Side cover for the tower of a sprue picker. It hides the stops and leads on the tower's right.

- Datum: x forward, y from the middle to the right as seen from the front, z up from the base plate.
- Front: a 3 mm steel wing, swept back 30°. Its rear face has 5.5 mm holes at x = 4, y = 202, z = 90 and 668. The wing ends at z = 72 and 688.
- Rear: three posts with M5 threads, ends at x = −152, y = 92, z = 100, 440 and 770. A 2 mm rear cover, its top folded forward over the tower at z = 815, goes on over the same screws.
- Inside: stops reach 63 mm behind the wing's front, and a finger sweeps out to y = 175.
- Towards the middle: the tower's side wall, outer face at y = 112. Its top edge climbs from z = 688 in front to 812 at the rear.
- Outside limit: y = 240.
- The mirrored shape must serve the left side, where conduits of 28.5 and 21.2 mm rise at x = −72 and −108, 135 from the middle.
- Spilled granules must not lie on top.
- No load; removed for service. 300 a year.

One sheet can close side, rear corner and top, so I fold it from 2 mm 5052 aluminium and powder coat it. Four bends do it: 60° to a lip behind the wing, 73° to the roof, 52° to the rear chamfer and 38° to the rear flange. The side stands at y = 215, well clear of the finger.

The roof rises 31° towards the rear and also slopes outwards, so granules slide off.

The lip lies behind the wing and takes two M5 press nuts, since 2 mm of aluminium is too thin for a thread. The screws go in from the front. The rear flange rests on the three posts, with 6.6 mm holes that allow for their welded position, and shares their screws with the rear cover.

A notch at the roof's inner edge, out to y = 152, lets the conduits through on the mirrored side. Keeping it here gives both covers the same outline.

CAD program (FreeCAD, mm):

```python
"""Right cover."""

import FreeCAD as App
import Part
from FreeCAD import Vector
from math import cos, hypot, radians, sin, tan

EDGE = 0.3
LAND = 1  # a slanted edge first leaves its bend square for so far
WALL, WALL_R = 3, 4
FRONT = 58
SIDE = 112
FRONT_H = 688
SKIRT = 72
WING_ANGLE = 30
WING_ROOT = 112.5
WING_Y = WING_ROOT + (WALL + WALL_R) * tan(radians(WING_ANGLE / 2))
WING_SCREWS = [(103, 90), (103, 668)]
SKIN, SKIN_R = 2, 3
COVER_Y, COVER_KNEE, COVER_REAR, COVER_ANGLE = 215, -84, -154, 52
ROOF_RISE, ROOF_BEND = 31, 73
STANDOFF_Y = 92
STANDOFF_H = (100, 440, 770)
THREAD = {3: (0.5, 3.4, 6.5), 4: (0.7, 4.5, 8), 5: (0.8, 5.5, 9.5), 6: (1, 6.6, 11), 8: (1.25, 9, 15), 16: (2, 17.5, 26)}
CLINCH = {4: (5.4, 7.9), 5: (6.4, 8.7)}  # hole and collar of a press nut
WING_OUT = Vector(cos(radians(WING_ANGLE)), sin(radians(WING_ANGLE)), 0)
WING_ALONG = Vector(-WING_OUT.y, WING_OUT.x, 0)


def frame(origin, x_dir, normal):
    """A placement with its x and z axes along those directions."""
    return App.Placement(origin, App.Rotation(x_dir, normal.cross(x_dir), normal, "ZXY"))


def side(y):
    """A frame in x and z at that y; it extrudes toward -y."""
    return frame(Vector(0, y, 0), Vector(1, 0, 0), Vector(0, -1, 0))


def front(x):
    """A frame in y and z at that x; it extrudes toward +x."""
    return frame(Vector(x, 0, 0), Vector(0, 1, 0), Vector(1, 0, 0))


def profile(*corners):
    """A polygon in XY; a third number rounds that corner."""
    points = [Vector(corner[0], corner[1], 0) for corner in corners]
    edges, ends = [], []
    for i, corner in enumerate(corners):
        p = points[i]
        if len(corner) == 2:
            ends.append((p, p))
            continue
        radius = corner[2]
        back = (points[i - 1] - p).normalize()
        ahead = (points[(i + 1) % len(points)] - p).normalize()
        half = back.getAngle(ahead) / 2
        first, last = p + back * (radius / tan(half)), p + ahead * (radius / tan(half))
        middle = p + (back + ahead).normalize() * (radius / sin(half) - radius)
        edges.append(Part.Arc(first, middle, last).toShape())
        ends.append((first, last))
    for i in range(len(ends)):
        edges.append(Part.LineSegment(ends[i - 1][1], ends[i][0]).toShape())
    return Part.Face(Part.Wire(Part.sortEdges(edges)[0]))


def oblong(x0, x1, y0, y1):
    return profile((x0, y0), (x1, y0), (x1, y1), (x0, y1))


def plate(plane, face, holes=(), d=0):
    """Sheet of that outline on the plane, with round holes."""
    sheet = face.extrude(Vector(0, 0, SKIN))
    for x, y in holes:
        sheet = sheet.cut(Part.makeCylinder(d / 2, SKIN, Vector(x, y, 0)))
    return sheet.transformed(plane.toMatrix())


def setback(angle, t, r):
    return (t + r) * tan(radians(angle / 2))


def fold(plane, a, b, angle, t, r):
    """Bends sheet that lies on the plane along a to b; the flange goes on to the left. Gives the bend and the flange's plane, x along the bend."""
    a, b = plane.multVec(Vector(a[0], a[1], 0)), plane.multVec(Vector(b[0], b[1], 0))
    up = plane.Rotation.multVec(Vector(0, 0, 1))
    centre, way = a + up * (t + r), b - a
    section = Part.Face(Part.makePolygon([a, b, b + up * t, a + up * t, a]))
    swing = App.Rotation(way, angle)
    flange = frame(centre + swing.multVec(a - centre), way, swing.multVec(up))
    return section.revolve(centre, way, angle), flange


def break_edges(sheet, t, edge):
    """Chamfers the cut edges of sheet so thick on both sides; an edge of 0 leaves it as cut.
    Round holes stay sharp, and so do the corners and narrow seams between two flanges, where no brush reaches."""
    if not edge:
        return sheet
    planes = [f for f in sheet.Faces if isinstance(f.Surface, Part.Plane)]
    flats = [f for f in planes if 2 * f.Area > t * sum(e.Length for e in f.Edges)]
    bends = [f for f in sheet.Faces if isinstance(f.Surface, Part.Cylinder)
             and any(isinstance(e.Curve, Part.Line) and e.Length > 2 * t for e in f.Edges)]
    rim = [e for e in sheet.Edges if not e.isClosed()
           and sum(any(e.isSame(other) for other in f.Edges) for f in flats + bends) == 1]
    corners = [v for i, a in enumerate(bends) for b in bends[i + 1:]
               for v in a.Vertexes if any(v.isSame(other) for other in b.Vertexes)]
    seams = [e for f in planes if corners and sheet.isInside(f.CenterOfMass + f.normalAt(0, 0) * t, 1e-6, True) for e in f.Edges]
    chosen = [e for e in rim if not any(e.isSame(seam) for seam in seams)
              and all(e.distToShape(v)[0] > 3 * t for v in corners)]
    return sheet.makeChamfer(edge, chosen)


def make_right_cover(edge=EDGE):
    """Side, rear chamfer and sloping roof, with the conduits' cut-out."""
    wall = side(COVER_Y)
    lip = frame(Vector(FRONT, WING_Y, 0) - WING_OUT * WALL, WING_ALONG, WING_OUT)
    lip_s = (COVER_Y - lip.Base.y) / WING_ALONG.y
    corner = lip.multVec(Vector(lip_s, 0, 0)).x
    x0, x1 = corner - setback(90 - WING_ANGLE, SKIN, SKIN_R), COVER_KNEE + setback(COVER_ANGLE, SKIN, SKIN_R)

    def eave(x):
        return FRONT_H + (corner - x) * tan(radians(ROOF_RISE)) - setback(ROOF_BEND, SKIN, SKIN_R) / cos(radians(ROOF_RISE))

    rear_y = COVER_Y - (COVER_KNEE - COVER_REAR) * tan(radians(COVER_ANGLE))
    side_plate = plate(wall, profile((x0, SKIRT), (x0, eave(x0)), (x1, eave(x1)), (x1, SKIRT)))

    roof_bend, roof = fold(wall, (x1, eave(x1)), (x0, eave(x0)), ROOF_BEND, SKIN, SKIN_R)
    roof_normal = roof.Rotation.multVec(Vector(0, 0, 1))

    def height(x, y):
        return roof.Base.z - ((x - roof.Base.x) * roof_normal.x + (y - roof.Base.y) * roof_normal.y) / roof_normal.z

    def plan(x, y, *r):
        p = roof.inverse().multVec(Vector(x, y, height(x, y)))
        return (p.x, p.y, *r)

    def behind_wing(y):
        return corner - 0.6 + (COVER_Y - y) * tan(radians(WING_ANGLE)), y

    inner = SIDE + 1.5
    roof_plate = plate(roof, profile(
        (0, 0), (hypot(x0 - x1, eave(x0) - eave(x1)), 0), plan(*behind_wing(COVER_Y - 7)), plan(*behind_wing(inner)), plan(-52, inner, 2), plan(-54, 152, 14),
        plan(-113, 152, 14), plan(-142, inner, 2), plan(COVER_REAR, inner), plan(COVER_REAR, rear_y), plan(COVER_KNEE - 5 / tan(radians(COVER_ANGLE)), COVER_Y - 5)))

    lip_bend, _ = fold(wall, (x0, eave(x0)), (x0, SKIRT), 90 - WING_ANGLE, SKIN, SKIN_R)
    lip_plate = plate(frame(lip.Base - WING_OUT * SKIN, WING_ALONG, WING_OUT),
                      oblong(91, lip_s - setback(90 - WING_ANGLE, SKIN, SKIN_R), SKIRT, eave(x0)),
                      WING_SCREWS, CLINCH[5][0])

    slant_bend, slant = fold(wall, (x1, SKIRT), (x1, eave(x1)), COVER_ANGLE, SKIN, SKIN_R)
    span = (COVER_KNEE - COVER_REAR) / cos(radians(COVER_ANGLE)) - setback(COVER_ANGLE, SKIN, SKIN_R) - setback(90 - COVER_ANGLE, SKIN, SKIN_R)

    def under(s):
        p = slant.multVec(Vector(0, s, 0))
        return height(p.x, p.y) - SKIRT - 3.4

    high = under(span - LAND)
    slant_plate = plate(slant, profile((0, 0), (eave(x1) - SKIRT, 0), (under(4), 4), (high, span - LAND), (high, span), (0, span)))

    rear_bend, _ = fold(slant, (0, span), (high, span), 90 - COVER_ANGLE, SKIN, SKIN_R)
    rear_plate = plate(front(COVER_REAR),
                       oblong(STANDOFF_Y - 12, rear_y - setback(90 - COVER_ANGLE, SKIN, SKIN_R), SKIRT, high + SKIRT),
                       [(STANDOFF_Y, h) for h in STANDOFF_H], THREAD[6][1])

    cover = side_plate.multiFuse([roof_bend, roof_plate, lip_bend, lip_plate, slant_bend, slant_plate, rear_bend, rear_plate])
    return break_edges(cover.removeSplitter().Solids[0], SKIN, edge)


result = make_right_cover()
Part.show(result)
```
